Two power supplies of 1.1 kg each lie one above the other beside a lane of coolant hoses; this part holds their hose-side faces and keeps spray from a leaking hose off them. Take the floor's upper face as z 0, the front screw row as y 0 and the supplies' side faces as x 0, with the supplies towards +x: their M3 threads are at y 0 and 160, z 21, 46, 83 and 108, the lower supply's underside is at z 13, and M3 screws rise through the floor at x 9.5, y 10 and 170. The hoses' foam comes no nearer than x -17, the wet parts begin at y -12, the supplies end at y 192, and a cover lies at z 127. It is indoors, and 600 are needed a year.

One upright sheet can be both the support and the splash wall, so I make it from 2 mm 5052-H32, laser cut and bent once.

The wall runs from y -12, where the wet parts begin, to y 192, and stands 118 mm high. That covers the top screw row and stays 9 mm below the cover. At 2 mm thick it leaves 15 mm to the hoses' foam.

The foot folds towards the supplies and lies under the lower one, in the 13 mm gap, so it takes nothing from the hose lane. Its two holes take clinched M3 nuts, since no hand could hold a loose nut there.

Eight 3.6 mm holes match the supplies' threads with a little play. The two upper corners are rounded to 4 mm, to spare hands and cables.

The model, in FreeCAD:

```python
"""Supply bracket.

The brief's datum lies at x 94, y 100, z 2 here; the axes point the same ways.
"""

import FreeCAD as App
import Part
from FreeCAD import Vector
import math

RIGHT = Vector(1, 0, 0)
BACK = Vector(0, 1, 0)
UP = Vector(0, 0, 1)
BOTH = (-1, 1)
CLINCH = {3: 4.2, 4: 5.4}  # holes for clinch nuts and standoffs
T, BEND_R = 2, 2  # sheet and inside radius
SIDE = 220
FLANGE = 19.5
SUPPLY, SUPPLY_Y, SUPPLY_Z, SUPPLY_HOLES = (225, 124, 41), 180, (35.5, 97.5), (160, 25)
BRACKET_X, BRACKET_Y, BRACKET_TOP = SIDE - 2 * T - SUPPLY[1], (88, 292), 120

FLANGE_SCREWS = [Vector(BRACKET_X + 11.5, y, 0) for y in (110, 270)]
BRACKET_SCREWS = [
    Vector(BRACKET_X - T, SUPPLY_Y + s * SUPPLY_HOLES[0] / 2, z + t * SUPPLY_HOLES[1] / 2)
    for z in SUPPLY_Z for s in BOTH for t in BOTH
]


def section():
    """The bent sheet's profile, at the bracket's front end."""
    outside = BEND_R + T
    bend_x, bend_z = BRACKET_X + outside, T + outside  # centre of the bend

    def point(x, z):
        return Vector(x, BRACKET_Y[0], z)

    def bend(r):
        """From the upright sheet to the flange."""
        d = r * math.sqrt(0.5)
        return Part.Arc(point(bend_x - r, bend_z), point(bend_x - d, bend_z - d), point(bend_x, bend_z - r)).toShape()

    upright = Part.makePolygon([
        point(BRACKET_X, bend_z),
        point(BRACKET_X, BRACKET_TOP),
        point(BRACKET_X + T, BRACKET_TOP),
        point(BRACKET_X + T, bend_z),
    ])
    leg = Part.makePolygon([
        point(bend_x, 2 * T),
        point(BRACKET_X + FLANGE, 2 * T),
        point(BRACKET_X + FLANGE, T),
        point(bend_x, T),
    ])
    return Part.Face(Part.Wire(upright.Edges + [bend(BEND_R)] + leg.Edges + [bend(outside)]))


bracket = section().extrude(BACK * (BRACKET_Y[1] - BRACKET_Y[0]))
top_corners = [e for e in bracket.Edges if e.CenterOfMass.z > BRACKET_TOP - 0.01 and e.Length < T + 0.01]
bracket = bracket.makeFillet(4, top_corners)

holes = [Part.makeCylinder(3.6 / 2, 3 * T, p, RIGHT) for p in BRACKET_SCREWS]
holes += [Part.makeCylinder(CLINCH[3] / 2, 3 * T, p, UP) for p in FLANGE_SCREWS]
bracket = bracket.cut(holes)

result = bracket
Part.show(result)
```
